- The fingers pull this lever to drive a sealant gun's plunger.
- Datum: pivot centre; x back, z up, mm.
- Pivot: 5 mm rivet through a frame hub 13 wide.
- Drive rivet: the same kind, at (4.8, 17.3); an 11.5 wide plate foot lies ahead of it, between the trigger's sides.
- Rivets: 5 mm through the near side, a 3.8 mm end through the far side; 14.8 from near outer face to far inner face.
- Swings 38°, lower end backward, until its inside meets a frame lug near (−7, −20).
- Room: above the pivot, stay within 24.5 of it; ahead of x −14, stay below z 3, and ahead of x −16, below z 2, where rivet heads hang from the frame.
- The grip's back passes (27, −84); open span 95 at most.
- Load: 180 N from the fingers, 90 from the pivot, giving 900 N at the drive rivet.
- Damp sites; 300,000 a year.

Fingers need a smooth, rounded front, and the rivets need two supports, so the lever is a channel open toward the grip. It is pressed from 1.2 mm S355, 16 mm wide outside. The 13.6 mm inside leaves 0.3 mm on each side of the hub.

The spine follows the fingers in gentle curves of 15 to 50 mm radius, which the press can form without wrinkling the sides. Its long corners are rounded to 3.6 mm outside. The end lies 98 mm from the pivot along the trigger's lean. That makes the open span 82 mm and leaves room for the last finger at 90 mm.

At the top, each cheek rises in a lobe round the drive rivet, with about 3 mm of metal beside the hole, and stays inside the 24.5 mm limit. The holes are 5.3 mm in the near cheek and 4.1 mm in the far one. They are pierced after forming, both cheeks in line, so that the rivets sit square. The trigger is then painted inside and out, as bare S355 would rust on damp sites.

CAD program (CadQuery, mm):

```python
"""Trigger.

Places are (x, z), x back and z up; the brief's datum, the pivot's centre, lies at PIVOT, not at the origin.
"""

from math import tan
import cadquery as cq

PIVOT, PIN = (35.5, -30), (40.3, -12.7)
RIVET_HOLE = 5.3
TENON_HOLE = 4.1
RIVET_HOLES = [(-1, RIVET_HOLE), (1, TENON_HOLE)]  # near and far cheek
TRIGGER_W, TRIGGER_T, TRIGGER_R, LOBE_R = 16, 1.2, 2.4, 5.7
SPINE = [(35, 3), (18.3, -33.5, 15), (16.8, -41, 15), (6.3, -57.5, 50), (-6, -101.5, 25), (-26, -120)]
CHEEK_FRONT = [(10, -25.4), (27, -28.4, 4)]
CHEEK_BACK = [(46, -34.5, 20), (18.7, -58, 50), (-2.6, -110.6, 24), (-17, -116, 4), (-23, -108), (-23, -24)]
TRIGGER_RAKE, TIP_REACH, TIP_R = 22, 98.3, 7  # the spine's mean lean; the tip's distance below the pivot along it


def outline(workplane, corners):
    """A closed wire through corners (x, y) or (x, y, radius), the first of them sharp."""
    points = [cq.Vector(*c[:2]) for c in corners]
    wire = workplane.moveTo(points[0].x, points[0].y)
    for k, point in enumerate(points[1:], 1):
        radius = sum(corners[k][2:])
        if not radius:
            wire = wire.lineTo(point.x, point.y)
            continue
        back, on = ((points[(k + step) % len(points)] - point).normalized() for step in (-1, 1))
        reach = radius / tan(back.getAngle(on) / 2)
        start, end = point + back * reach, point + on * reach
        wire = wire.lineTo(start.x, start.y).tangentArcPoint((end.x, end.y), relative=False)
    return wire.close()


def both_sides(edge):
    return [*edge, *[(-x, *rest) for x, *rest in edge[::-1]]]


def trigger_form(inset):
    """The channel's outside (inset 0) or inside (inset TRIGGER_T), before its rim is trimmed."""
    back = 60
    profile = outline(cq.Workplane("XZ"), [*SPINE, (back, SPINE[-1][1]), (back, SPINE[0][1])])
    if inset:
        profile = profile.offset2D(-inset, "intersection")
    return (
        profile.extrude(TRIGGER_W / 2 - inset, both=True)
        .faces("|Y")
        .edges()
        .filter(lambda e: SPINE[-1][1] + 2 < e.Center().z < SPINE[0][1] - 2 and e.Center().x < back - 2)
        .fillet(TRIGGER_R + TRIGGER_T - inset)
    )


def cheek_outline():
    """The trigger from the side: a lobe round the drive rivet, and the channel's rim."""
    return outline(
        cq.Workplane("XZ"),
        [
            *CHEEK_FRONT,
            (36.7, PIN[1] + LOBE_R, LOBE_R - 0.2),
            (PIN[0] + LOBE_R, PIN[1] + LOBE_R, LOBE_R - 0.2),
            *CHEEK_BACK,
        ],
    )


tip = outline(
    cq.Workplane("YZ", origin=(PIVOT[0], 0, PIVOT[1])).transformed(rotate=(TRIGGER_RAKE, 0, 0)),
    both_sides([(TRIGGER_W / 2 + 1, TIP_REACH), (TRIGGER_W / 2 + 1, -TIP_REACH, TIP_R)]),
).extrude(TIP_REACH, both=True)

trigger = (
    trigger_form(0)
    .cut(trigger_form(TRIGGER_T))
    .intersect(cheek_outline().extrude(TRIGGER_W, both=True))
    .intersect(tip)
)
for side, diameter in RIVET_HOLES:
    trigger = trigger.cut(
        cq.Workplane("XZ").pushPoints([PIVOT, PIN]).circle(diameter / 2).extrude(-side * TRIGGER_W)
    )

result = trigger
```
